Twelve spring pins carry 24 V and data from a circuit board to the exchangeable tool of a medical robot arm, and need an insulating holder that also keeps liquid out. Heights are from the board's face. The pins are knurled, made for 1.5 mm holes and are soldered to the board; they stand on a 17.2 mm circle in two opposite groups of six, 24° apart within a group. The holder passes through a metal bore of 22.4 mm that is closed all round from 5.4 to 14.9 mm; below that the room is 31.5 mm across. The pins' tips stand 1.3 mm out of the holder and must stay under the tool face at 21.4 mm. Staff wipe the contacts with alcohol. Plan for 100 a year.

The holder must insulate, grip the pins and seal, all within a 22.4 mm bore. Acetal insulates, bears alcohol wipes and turns cleanly, and a round part at 100 a year suits the lathe.

The body is 22.2 mm across and 19.4 mm high, so the pin tips end 0.7 mm below the tool face. A 28 mm flange at its foot is 5.2 mm thick. It stops 0.2 mm short of the metal above, so the block cannot be drawn out through the bore.

An O-ring of 1 mm cord lies in a groove 20.8 mm across. The space to the bore is 0.8 mm, which squeezes the ring by a fifth while the block stands central. A body of 22 mm would have 0.2 mm of play on each side: right over to one side, the space opposite would be 1 mm and the ring would seal nothing there. At 22.2 mm the play is 0.1 mm and the space at most 0.9 mm, which still squeezes the ring by a tenth. For this, body and groove are turned to +0.05/0 mm, and the designer of the metal round the block is asked to hold the 22.4 mm bore to 0/-0.05 mm. The board is screwed tight only once the block is in its bore, and before the tool head goes on the arm, which hides the screws. Between groove and pin holes 1.05 mm of acetal remains.

The twelve 1.5 mm holes are 12 diameters long. They are drilled half way from each end, so the drill wanders less.

The O-ring seals only round the block: alcohol could still creep along the knurls of the pins to the board. So the foot has a recess 22 mm across and 1.5 mm deep, which is roughened, primed for acetal and filled flush with epoxy round the pressed-in pins before the board is soldered on.

CAD program (CadQuery, mm):

```python
"""Contact block. z = 0 lies 30.6 mm below the board's face, and the tool is toward +z."""

import math
import cadquery as cq

LEAD_IN = 0.5
EDGE_BREAK = 0.3
BOARD = 1.6
FLANGE_FACE = 42
TOOL_BOARD_Z = 29
LUG_ANGLE = 122
BLOCK_D, BLOCK_FLANGE, BLOCK_TOP = 22.2, 28, 50  # 0.2 under the metal bore, so the O-ring stays squeezed all round
SEAL_GROOVE, SEAL_WIDTH, SEAL_Z = 20.8, 1.4, 43
CONTACT_CIRCLE, CONTACT_BETWEEN, CONTACT_D = 17.2, 24, 1.5
RECESS_D, RECESS_DEPTH = 22, 1.5  # in the foot; roughened, primed and filled flush round the pins


def polar(radius, angle):
    return radius * math.cos(math.radians(angle)), radius * math.sin(math.radians(angle))


def circle_of(diameter, angles):
    return [polar(diameter / 2, angle) for angle in angles]


CONTACT_SPOTS = circle_of(CONTACT_CIRCLE, [LUG_ANGLE + side + CONTACT_BETWEEN * (k - 2.5) for side in (-90, 90) for k in range(6)])
BOARD_FACE = TOOL_BOARD_Z + BOARD
LATCH_PILOT = 6

shoulder = FLANGE_FACE - LATCH_PILOT - 0.2

# flange and body
block = (
    cq.Workplane("XY", origin=(0, 0, BOARD_FACE))
    .circle(BLOCK_FLANGE / 2)
    .extrude(shoulder - BOARD_FACE)
    .faces("<Z")
    .edges()
    .chamfer(EDGE_BREAK)
    .faces(">Z")
    .workplane(origin=(0, 0, shoulder))
    .circle(BLOCK_D / 2)
    .extrude(BLOCK_TOP - shoulder)
    .faces(">Z")
    .edges()
    .chamfer(LEAD_IN)
)

# epoxy recess
recess = cq.Workplane("XY", origin=(0, 0, BOARD_FACE)).circle(RECESS_D / 2).extrude(RECESS_DEPTH)

# O-ring groove
groove = (
    cq.Workplane("XY", origin=(0, 0, SEAL_Z - SEAL_WIDTH / 2))
    .circle(BLOCK_FLANGE / 2)
    .circle(SEAL_GROOVE / 2)
    .extrude(SEAL_WIDTH)
)

# contact holes
contacts = (
    cq.Workplane("XY", origin=(0, 0, BOARD_FACE))
    .pushPoints(CONTACT_SPOTS)
    .circle(CONTACT_D / 2)
    .extrude(BLOCK_TOP - BOARD_FACE)
)

result = block.cut(recess).cut(groove).cut(contacts)
```
